Each side door of an unmanned vehicle is an aluminium sheet, 3 mm thick, that hangs on two pins fixed to its back and is lifted off by hand. Depths are measured inward from the door's back: a fixed frame plate, with an 8.4 mm hole for one pin and a slot of that height for the other, lies between 9 and 12 mm, a plastic skin before it has 15 mm holes, and the hull panel begins at 32. The pins must set the door's distance from the frame, and must keep it from falling off once it is unlatched, until someone lifts it. A door weighs 45 N, jolts triple that, and 40 pins are needed a year.

The pin has three jobs along its length, so it is a turned part. I use 6063-T6 because it welds to the door: a 6 mm spigot, 3 mm long, fills a hole in the sheet and is plug-welded there.

Next comes a collar 12 mm across and 9 long. It passes through the plastic and stops on the frame, which sets the door's distance. An 8 mm land then carries the shut door in its hole or slot.

Further in, the pin narrows to a 5 mm neck, 4.5 mm long. When the unlatched door is pulled out, it drops until the neck rests in the 3 mm frame plate, and the square shoulder behind it stops the door. A small lift frees it. A slope leads back from neck to land, so pushing the door shut raises it again. The tip is chamfered to find its hole, and ends 6 mm short of the hull panel.

The model, in build123d:

```python
"""Door pin."""

from itertools import pairwise
from math import radians, sin, tan
from build123d import *

POD_WALL = 3
POD_FLOOR = 26
DOOR_T = 3
DOOR_BACK = 32
DOOR_FRAME_Z = POD_FLOOR - POD_WALL - DOOR_T
PIN_D = 8


def rounded(points, closed=True):
    """Lines and arcs through corners (x, y) or (x, y, radius); in space (x, y, z, radius)."""
    spots = [Vector(*p[:3]) if len(p) > 3 else Vector(*p[:2]) for p in points]
    edges, ends = [], []
    for k, (p, at) in enumerate(zip(points, spots)):
        r = p[-1] if len(p) > 2 and (closed or 0 < k < len(points) - 1) else 0
        if r:
            a, b = (spots[k - 1] - at).normalized(), (spots[(k + 1) % len(spots)] - at).normalized()
            half = radians(a.get_angle(b)) / 2
            ends.append((at + a * (r / tan(half)), at + (a + b).normalized() * (r / sin(half) - r), at + b * (r / tan(half))))
        else:
            ends.append((at,))
    for here, there in pairwise(ends + ends[:closed]):
        edges += [Edge.make_three_point_arc(*here)] if len(here) > 1 else []
        edges += [Edge.make_line(here[-1], there[0])] if (here[-1] - there[0]).length > 1e-4 else []
    return Wire(edges)


def turned(points, place=Location(), mode=Mode.ADD):
    """A half section (radius, z) revolved about the place's Z."""
    with BuildSketch(Plane(place * Plane.XZ.location)) as half:
        add(Face(rounded(points)))
    revolve(half.sketch, Axis(place.position, Plane(place).z_dir), mode=mode)


def door_pin_profile():
    """From the point to the collar, which bears on the frame; z = 0 is the door's back. An unlatched door drops into the neck and hangs there."""
    r, collar = PIN_D / 2, DOOR_FRAME_Z + DOOR_T - DOOR_BACK
    return [(r - 1.5, -26), (r, -22), (r, -20.5), (r - 1.5, -20.5), (r - 1.5, -16), (r, -12.5), (r, collar), (r + 2, collar), (r + 2, 0)]


with BuildPart() as pin:
    turned([(0, door_pin_profile()[0][1]), *door_pin_profile(), (3, 0), (3, DOOR_T), (0, DOOR_T)])

result = pin.part
```
